One side of an eight-sided robot cover, this section also holds the user's controls. Datum: the robot's turning axis and the floor.
- Deck: top at 120 mm, 3 mm thick, 340 mm across flats, with 260 mm straight sides. One M3 thread, 154 mm out, holds this section.
- Two neighbouring sections end at a plane 130 mm from the axis. Their outer face, which this section continues, stands 187.5 mm from the axis from 16 to 95 mm height, then slopes in to 171.5 mm at 120 mm. Their M3 screws sit 174 mm either side of the middle, at 32 and 68 mm height; 4.5 mm peg holes lie between, at 50 mm.
- Controls on one corner: a stop button (16 mm thread, head 28 x 16 mm), a rocker switch (13 x 19.2 mm opening) and a 12 mm charge socket. None may catch on furniture.
- A chassis turns inside, within 174 mm radius up to 85 mm height. The controls' six wires must keep clear of it.
- Nothing beyond 260 mm radius.
- 20 a year.

A recess, a wire eye and screw bosses in one thin shell suit printing in PA12, and 20 a year do not merit a mould. The wall is 3 mm, with a stiffening rim at the foot, 16 mm above the floor.

The controls stand in a bay 16 mm deep, just the height of the stop button's head, which so ends flush with the corner. The bay's mouth is 62 x 70 mm and its floor 40 x 58 mm. It fits between the foot's rim and the bevel that leads up to the deck.

An eye with a 7 mm bore reaches inward at 88 mm height. It leads the wires down behind the controls and stays 3.6 mm outside the chassis' circle.

At each joint, a peg 4 mm across locates the neighbour and two melted-in M3 inserts take its screws. A 9 mm thick tab with a gusset takes the screw up into the deck, whose edge lies in a rebate with 0.3 mm of play.

The model, in FreeCAD:

```python
"""Skirt control side. The left section, with the bay for stop button, main switch and charge socket."""

import math
import FreeCAD as App
import Part
from FreeCAD import Vector

DECK_W, DECK_T, DECK_TOP = 340, 3, 120
STRAIGHT = 260  # the straight sides of deck and skirt
DECK_Z = DECK_TOP - DECK_T
SKIRT_CIRCLE = 308
SKIRT_W, SKIRT_TOP_W, BEVEL_H = 375, 343, 25
SKIRT_Z = 16  # above the floor
SKIRT_WALL, LEDGE_OPENING, RIM_W, RIM_T, REBATE_PLAY = 3, 320, 10, 5, 0.3
TAB_W, TAB_T, TAB_NOSE = 16, 9, 8
FLANGE_T, FLANGE_Y, JOINT_Y = 4, 169, 174  # where the skirt's sections meet
JOINT_SCREW_Z, JOINT_PEG_Z, PEG_D, PEG_L = (32, 68), 50, 4, 3
CONTROL_TURN, FACET = 135, (SKIRT_W + STRAIGHT) / math.sqrt(8)
BAY_AT, BAY_MOUTH, BAY_FLOOR, BAY_DEPTH, BAY_R = (6, 58), (62, 70), (40, 58), 16, 4  # they stand in a bay, with the stop button's head flush with the skirt
STOP_AT, ROCKER_AT, JACK_AT = (6, 70), (15, 43), (-4, 43)
ROCKER_CUTOUT, STOP_D, JACK_D = (13, 19.2), 16, 12
EYE_X, EYE_REACH, EYE_Z, EYE_W, EYE_BORE = -7, 40, 88, 14, 7  # keeps the controls' lead clear of the chassis
X, Z = Vector(1, 0, 0), Vector(0, 0, 1)


def circle_of(diameter, count, start=0, centre=(0, 0)):
    """Places evenly spaced on a bolt circle."""
    turns = [math.radians(start + 360 * k / count) for k in range(count)]
    return [(centre[0] + diameter / 2 * math.cos(t), centre[1] + diameter / 2 * math.sin(t)) for t in turns]


def octagon(width, straight):
    w, s = width / 2, straight / 2
    return [(s, -w), (w, -s), (w, s), (s, w), (-s, w), (-w, s), (-w, -s), (-s, -w)]


def inset_octagon(width, inset):
    """The skirt's or deck's outline, moved inward on all eight sides."""
    return octagon(width - 2 * inset, STRAIGHT - 2 * inset * math.tan(math.pi / 8))


def polygon(outline, z):
    """A closed level wire."""
    points = [Vector(x, y, z) for x, y in outline]
    return Part.makePolygon(points + points[:1])


def prism(outline, z, height):
    return Part.Face(polygon(outline, z)).extrude(Vector(0, 0, height))


def rounded_rectangle(width, height, radius, centre=(0, 0)):
    """A wire in the XY plane."""
    dx, dy = width / 2 - radius, height / 2 - radius
    arcs = []
    for k, (sx, sy) in enumerate([(1, 1), (-1, 1), (-1, -1), (1, -1)]):
        corner = Vector(centre[0] + sx * dx, centre[1] + sy * dy, 0)
        arcs.append(Part.makeCircle(radius, corner, Z, 90 * k, 90 * k + 90))
    edges = []
    for k, arc in enumerate(arcs):
        following = arcs[(k + 1) % 4]
        edges += [arc, Part.makeLine(arc.Vertexes[-1].Point, following.Vertexes[0].Point)]
    return Part.Wire(edges)


SKIRT_SCREWS = circle_of(SKIRT_CIRCLE, 6)
CONTROL_CORNER = App.Placement(Vector(0, 0, 0), App.Rotation(Z, CONTROL_TURN))
# x along the facet, y up, z outward
CONTROL_FACE = CONTROL_CORNER * App.Placement(Vector(FACET, 0, 0), App.Rotation(Vector(1, 1, 1), 120))
BAY_FACE = CONTROL_FACE * App.Placement(Vector(0, 0, -BAY_DEPTH), App.Rotation())


def skirt_body(inside):
    """The skirt's skin, or the room within its wall."""
    knee, slope = DECK_TOP - BEVEL_H, (SKIRT_W - SKIRT_TOP_W) / BEVEL_H
    ledge = DECK_Z - SKIRT_WALL
    rows = [(SKIRT_Z, octagon(SKIRT_W, STRAIGHT)), (knee, octagon(SKIRT_W, STRAIGHT)), (DECK_TOP, octagon(SKIRT_TOP_W, STRAIGHT))]
    if inside:
        rows = [(z, inset_octagon(w, SKIRT_WALL)) for z, w in ((SKIRT_Z + RIM_T, SKIRT_W), (knee - 1, SKIRT_W), (ledge, SKIRT_W - slope * (ledge - knee + 1)))]
    return Part.makeLoft([polygon(outline, z) for z, outline in rows], True, True)


def skirt_ring():
    """The whole skirt, with its rim, ledge, tabs and joint flanges; the sections are cut from it at the creases."""
    ring = skirt_body(False).cut(skirt_body(True))
    # open below, inside a stiffening rim
    ring = ring.cut(prism(inset_octagon(SKIRT_W, RIM_W), SKIRT_Z, RIM_T))
    ring = ring.cut(prism(inset_octagon(DECK_W, (DECK_W - LEDGE_OPENING) / 2), DECK_TOP, -DECK_T - SKIRT_WALL))

    added = []
    for x, y in SKIRT_SCREWS:  # a tab with a gusset for each screw
        turn, reach = (90 * math.copysign(1, y), abs(y)) if abs(y) > 1 else (90 - math.copysign(90, x), abs(x))
        place = App.Placement(Vector(x, y, DECK_Z), App.Rotation(Z, turn)).toMatrix()
        end = SKIRT_W / 2 - reach
        outline = rounded_rectangle(end + TAB_NOSE, TAB_W, 4, ((end - TAB_NOSE) / 2, 0))
        tab = Part.Face(outline).extrude(Vector(0, 0, -TAB_T))
        side = -SKIRT_WALL / 2
        gusset = Part.Face(Part.makePolygon([
            Vector(TAB_NOSE, side, -TAB_T),
            Vector(end, side, -2 * BEVEL_H + TAB_T),
            Vector(end, side, -TAB_T),
            Vector(TAB_NOSE, side, -TAB_T),
        ])).extrude(Vector(0, SKIRT_WALL, 0))
        added += [tab.transformed(place), gusset.transformed(place)]

    # the joint flanges, and bosses for the inserts
    depth = SKIRT_W / 2 - FLANGE_Y
    for way_x in (-1, 1):
        for y in (-SKIRT_W / 2, FLANGE_Y):
            added.append(Part.makeBox(2 * FLANGE_T, depth, DECK_Z - SKIRT_Z, Vector(way_x * STRAIGHT / 2 - FLANGE_T, y, SKIRT_Z)))
            for z in JOINT_SCREW_Z:
                added.append(Part.makeBox(12, depth, 10, Vector(way_x * (STRAIGHT + 12) / 2 - 6, y, z - 5)))
    ring = ring.multiFuse(added).removeSplitter()
    ring = ring.common(skirt_body(False))

    ring = ring.cut(prism(inset_octagon(DECK_W, -REBATE_PLAY), DECK_Z, DECK_T))
    for x, y in SKIRT_SCREWS:
        ring = ring.cut(Part.makeCylinder(2, TAB_T, Vector(x, y, DECK_Z - TAB_T)))
    return ring.removeSplitter()


def make_skirt_side():
    joint = STRAIGHT / 2
    side = skirt_ring().common(Part.makeBox(SKIRT_W, 2 * SKIRT_W, 2 * DECK_TOP, Vector(joint, -SKIRT_W, 0)))
    for way in (1, -1):
        for z in JOINT_SCREW_Z:  # heat-set inserts M3
            side = side.cut(Part.makeCylinder(2, 6, Vector(joint, way * JOINT_Y, z), X))
    chamfer = 0.6
    for way in (1, -1):
        peg = Part.makeCylinder(PEG_D / 2, PEG_L - chamfer, Vector(joint, way * JOINT_Y, JOINT_PEG_Z), -X)
        tip = Part.makeCone(PEG_D / 2, PEG_D / 2 - chamfer, chamfer, Vector(joint - PEG_L + chamfer, way * JOINT_Y, JOINT_PEG_Z), -X)
        side = side.fuse(peg.fuse(tip))
    return side.removeSplitter()


def control_bay(wall):
    """The bay in the skirt's corner, grown by its wall."""
    outlines = []
    for (width, height), depth in ((BAY_MOUTH, 0), (BAY_FLOOR, BAY_DEPTH + wall)):
        place = CONTROL_FACE * App.Placement(Vector(*BAY_AT, -depth), App.Rotation())
        outline = rounded_rectangle(width + 2 * wall, height + 2 * wall, BAY_R + wall)
        outlines.append(outline.transformed(place.toMatrix()))
    return Part.makeLoft(outlines, True, True)


side = make_skirt_side().rotated(Vector(0, 0, 0), Z, 180)
side = side.fuse(control_bay(SKIRT_WALL).common(skirt_body(False))).removeSplitter()

r = EYE_W / 2
eye = Part.Face(Part.Wire([
    Part.makeLine(Vector(0, -r, 0), Vector(EYE_REACH - 1, -r, 0)),
    Part.makeLine(Vector(EYE_REACH - 1, -r, 0), Vector(EYE_REACH - 1, r, 0)),
    Part.makeLine(Vector(EYE_REACH - 1, r, 0), Vector(0, r, 0)),
    Part.Arc(Vector(0, r, 0), Vector(-r, 0, 0), Vector(0, -r, 0)).toShape(),
])).extrude(Vector(0, 0, FLANGE_T))
eye = eye.cut(Part.makeCylinder(EYE_BORE / 2, FLANGE_T))
eye_place = CONTROL_CORNER * App.Placement(Vector(FACET - EYE_REACH, EYE_X, EYE_Z), App.Rotation())
side = side.fuse(eye.transformed(eye_place.toMatrix())).removeSplitter()

side = side.cut(control_bay(0))

depth = SKIRT_WALL + 0.5
cutouts = [Part.makeBox(*ROCKER_CUTOUT, depth, Vector(ROCKER_AT[0] - ROCKER_CUTOUT[0] / 2, ROCKER_AT[1] - ROCKER_CUTOUT[1] / 2, -depth))]  # for a 21 x 15 rocker switch
for d, place in ((STOP_D, STOP_AT), (JACK_D, JACK_AT)):
    cutouts.append(Part.makeCylinder(d / 2 + 0.25, depth, Vector(*place, -depth)))
for cutout in cutouts:
    side = side.cut(cutout.transformed(BAY_FACE.toMatrix()))

result = side.removeSplitter()
Part.show(result)
```
